Six areas of a film pouch must be pressed flat by air at 1.2 bar, and one sheet is to do it. It lies in a seat 2 mm deep, under a metal frame 3.04 mm thick. The pouch slot beyond the frame is 2 mm wide, and its far wall reaches 100 °C in places.

All windows and seats are centred on one height; x is from the middle. The frame's windows have round ends: 16 × 30 mm at x 50, 12 × 22 at x 32, 14, −4 and −22, and 28 × 40 at x −45. The seat joins three rounded rectangles: 34 × 46 at x −45 (corners 16), 96 × 28 at x 0 (5) and 22 × 36 at x 50 (10).

Air enters each area from behind through a 3.2 mm hole on its middle line, 16 mm below the common height at x −45 and 9 mm below it at the others. A camera looks through the area at x −45. At x 14, and 5 mm above the common height, an 8 mm magnet comes up from behind, to 3.7 mm above the seat's floor. Yearly need: 1,000.

Silicone suits both the heat and the camera, as it can be moulded clear. One pressed sheet replaces six loose bladders and their separate seals.

Each bladder is a hollow 4.8 mm high with a 1 mm skin. It stands 0.2 mm inside its window and ends 0.24 mm behind the frame's front, so an empty one stays out of the pouch's way. Air then has to swell it only about 2 mm. The hollow is 3.8 mm deep, which just clears the magnet at 3.7.

Sealing is left to beads round the windows. They reach 1.3 mm under the frame and stand 2.5 mm high in the 2 mm seat, a squeeze of 20%. Elsewhere the sheet is 1 mm thick and the frame doesn't touch it, so only the beads are squeezed. The outline is 0.5 mm smaller than the seat all round.

The model, in FreeCAD:

```python
"""Bladder sheet. Clear silicone: the camera looks through the array's bladder.

The windows' common height is y = 86. The seat's floor is z = 0, and the bladders point to -z.
"""

import FreeCAD as App
import Part
from FreeCAD import Vector

RUBBER = 1
BEAD = 1.3
BLADDER_H = 4.8
BEAD_H = 2.5
PITCH = 9
BLISTER_Z = 86
ARRAY = (-45, BLISTER_Z)
BLISTERS = [(50, 16, 30), *((32 - 2 * PITCH * k, 12, 22) for k in range(4))]  # x, width, height: lysis, wash, beads, first PCR, dilution
BLADDERS = [*BLISTERS, (ARRAY[0], 28, 40)]
BLADDER_SEAT = [(*ARRAY, 34, 46, 16), (0, BLISTER_Z, 96, 28, 5), (BLISTERS[0][0], BLISTER_Z, 22, 36, 10)]  # x, z, width, height, corner; clear of the frame's screws


def rounded(x, y, width, height, r, depth):
    """A plate down from z = 0, its upright edges rounded to r."""
    plate = Part.makeBox(width, height, depth, Vector(x - width / 2, y - height / 2, -depth))
    return plate.makeFillet(r, [e for e in plate.Edges if e.BoundBox.ZLength > depth / 2])


def slot(x, y, width, height, depth):
    """An upright slot down from z = 0, with full round ends."""
    r = width / 2
    low, high = y - height / 2 + r, y + height / 2 - r
    a, b = Vector(x + r, low, 0), Vector(x + r, high, 0)
    c, d = Vector(x - r, high, 0), Vector(x - r, low, 0)
    wire = Part.Wire([
        Part.LineSegment(a, b).toShape(),
        Part.Arc(b, Vector(x, high + r, 0), c).toShape(),
        Part.LineSegment(c, d).toShape(),
        Part.Arc(d, Vector(x, low - r, 0), a).toShape(),
    ])
    return Part.Face(wire).extrude(Vector(0, 0, -depth))


def bladders(inset, depth):
    return [slot(x, BLISTER_Z, width - 2 * inset, height - 2 * inset, depth) for x, width, height in BLADDERS]


def seat(inset, depth):
    return [rounded(x, z, width - 2 * inset, height - 2 * inset, r - inset, depth) for x, z, width, height, r in BLADDER_SEAT]


plates = seat(0.5, RUBBER)
beads = bladders(-BEAD, BEAD_H)  # only these beads are squeezed
domes = bladders(0.2, BLADDER_H)
hollows = bladders(0.2 + RUBBER, BLADDER_H - RUBBER)

sheet = plates[0].multiFuse(plates[1:] + beads + domes).removeSplitter()
sheet = sheet.cut(Part.makeCompound(hollows)).removeSplitter()

result = sheet
Part.show(result)
```
